A circular slitting blade is held on its hub by this ring. The operator changes blades over the machine's web path, so no screw may come out.

From the blade's outer face: the blade has an 80 mm bore and sits on the hub's register; behind it the hub's flange is 92 mm in diameter. Inside the bore, the hub's face lies 0.2 mm lower and holds three M5 cap screws, with 8.5 mm heads, evenly spaced 35 mm from the axis. A 54 mm boss rises through the middle. The screws are tightened with up to 6 Nm. Keep the ring within 110 mm diameter, so that it stays well clear of the web with a worn blade.

It turns with the blade at up to 650 rpm. Fingers are often dusty. 400 a year, one per holder.

Keeping the screws in the hub calls for keyholes. Each has a 9.6 mm end that passes the 8.5 mm head and, 17° round, a 5.5 mm slot that the head clamps on, with 1.5 mm of land at each side. Loosen, turn, lift off.

The ring is 92 mm across, like the flange behind, so the blade is gripped between equal faces over a band 6 mm wide. The hub's face lies 0.2 mm lower, so the ring presses on the blade first. It is 4.5 mm thick.

The 54.6 mm bore clears the boss by 0.3 mm all round. That leaves 2.9 mm beside the wide ends of the keyholes, where no screw head presses.

C45 suits the screw pressure: a laser-cut blank, turned, then nickel-plated all over. Thirty shallow notches round the rim give dusty fingers a grip, and a 1 mm chamfer breaks the outer edge.

The part in OpenSCAD (millimetres):

```openscad
// Blade clamp.

$fn = 96;

SCREW_R = 35;
CLAMP_D = 92;
CLAMP_T = 4.5;
BOSS_D = 54;  // the hub's boss, which the bore clears by 0.3 all round
KEY_ANGLE = 17;
KEY_D = 9.6;
KEY_W = 5.5;
GRIPS = 30;
GRIP_D = 1.5;
GRIP_DEPTH = 0.3;
CLAMP_PROFILE = [
    [BOSS_D / 2 + 0.3, 0],
    [CLAMP_D / 2, 0],
    [CLAMP_D / 2, CLAMP_T - 1],
    [CLAMP_D / 2 - 1, CLAMP_T],
    [BOSS_D / 2 + 0.3, CLAMP_T]
];
eps = 0.01;

// Points on an arc about the origin, both ends included.
function arc(radius, start, end, steps = 16) =
    [for (i = [0 : steps])
        let (a = start + (end - start) * i / steps)
        radius * [cos(a), sin(a)]];

// One keyhole: its narrow end lies at the top, the wide one clockwise from it.
module keyhole() {
    inner = SCREW_R - KEY_W / 2;
    outer = SCREW_R + KEY_W / 2;
    wide = 90 - KEY_ANGLE;

    polygon(concat(arc(outer, wide, 90), arc(inner, 90, wide)));
    translate([0, SCREW_R]) circle(d = KEY_W);
    rotate(wide) translate([SCREW_R, 0]) circle(d = KEY_D);
}

module grips() {
    for (k = [0 : GRIPS - 1])
        rotate(90 + k * 360 / GRIPS)
            translate([(CLAMP_D + GRIP_D) / 2 - GRIP_DEPTH, 0])
                circle(d = GRIP_D, $fn = 32);
}

difference() {
    rotate_extrude($fn = 240) polygon(CLAMP_PROFILE);

    translate([0, 0, -eps])
        linear_extrude(height = CLAMP_T + 2 * eps) {
            for (k = [0 : 2])
                rotate(k * 120) keyhole();
            grips();
        }
}
```
